- Holds one edge screw of a cabinet's rear cover, and stops the cover at the right squeeze of its foam seal.
- Datums: the side wall of the post's notch, and the cover's inner face.
- The post's sealing face lies 4 mm behind the cover's inner face. From there the notch's wall runs 37.5 mm further back; its first 3 mm are the post's rounded edge.
- The M6 screw stands 27 mm from that wall. The cover comes off for service, and the screw is reached only from outside.
- Room: the cover's folded edge is 41.8 mm from the wall. Beyond 30.7 mm from the wall, a side panel's edge begins 14.5 mm behind the cover's inner face.
- Load: screws are 657 mm apart along the seal, so one is pulled outward with up to 657 × 12 × 0.015 = 118 N.
- Production: 1200 a year.

The screw has to stand free in the post's notch, 27 mm from its side wall. A small angle does that: one leg is welded flat to the notch's wall, the other is the seat for the cover. It is lasered from 2 mm DC01 and bent once.

The seat lies 4 mm proud of the post's sealing face. The cover lands on it metal to metal, so the screw's torque cannot crush the foam any further.

Two millimetres of sheet would give M6 only two turns of thread. The 8.7 mm hole therefore takes a clinch nut, which also stays put when the cover is off.

The lug is 24 mm wide. Under 118 N the seat bends by 118 × 25³ / (3 × 210 000 × 16) = 0.18 mm. The 7 mm of leg that stand free of the post's flat wall bend too, and let the screw out by another 118 × 26² × 7 / (210 000 × 16) = 0.17 mm. Together that is 0.35 mm, so the foam keeps 1.65 mm of its 2 mm squeeze. The seat is 36.5 mm long and ends 5 mm short of the cover's fold. The welded leg is 24 mm deep, of which 17 mm lies flat on the post, behind its rounded edge.

CAD program (CadQuery, mm):

```python
"""Cover lug."""

import cadquery as cq

WIDTH = 800  # over the roof; the depth is the same
SHEET = 1.5  # door and frame
SKIN = WIDTH / 2 - 2  # the door's outer face
SKIN_IN = SKIN - SHEET  # inner faces of door, cover and walls
GASKET_GAP = 4
NOTCH = 37.5
POST = SKIN_IN - GASKET_GAP - NOTCH  # root of the notch
COVER_SCREW_X = 382
LUG_T, LUG_W = 2, 24
CLINCH_HOLE = {4: 5.4, 6: 8.7}

reach = COVER_SCREW_X - POST

result = (
    cq.Workplane("XZ")
    .moveTo(0, -24)
    .lineTo(0, -2 * LUG_T)
    .tangentArcPoint((2 * LUG_T, 0), relative=False)
    .lineTo(reach + 9.5, 0)
    .lineTo(reach + 9.5, -LUG_T)
    .lineTo(2 * LUG_T, -LUG_T)
    .tangentArcPoint((LUG_T, -2 * LUG_T), relative=False)
    .lineTo(LUG_T, -24)
    .close()
    .extrude(LUG_W / 2, both=True)
    .faces(">Z")
    .workplane(origin=(reach, 0, 0))
    .hole(CLINCH_HOLE[6])
)
```
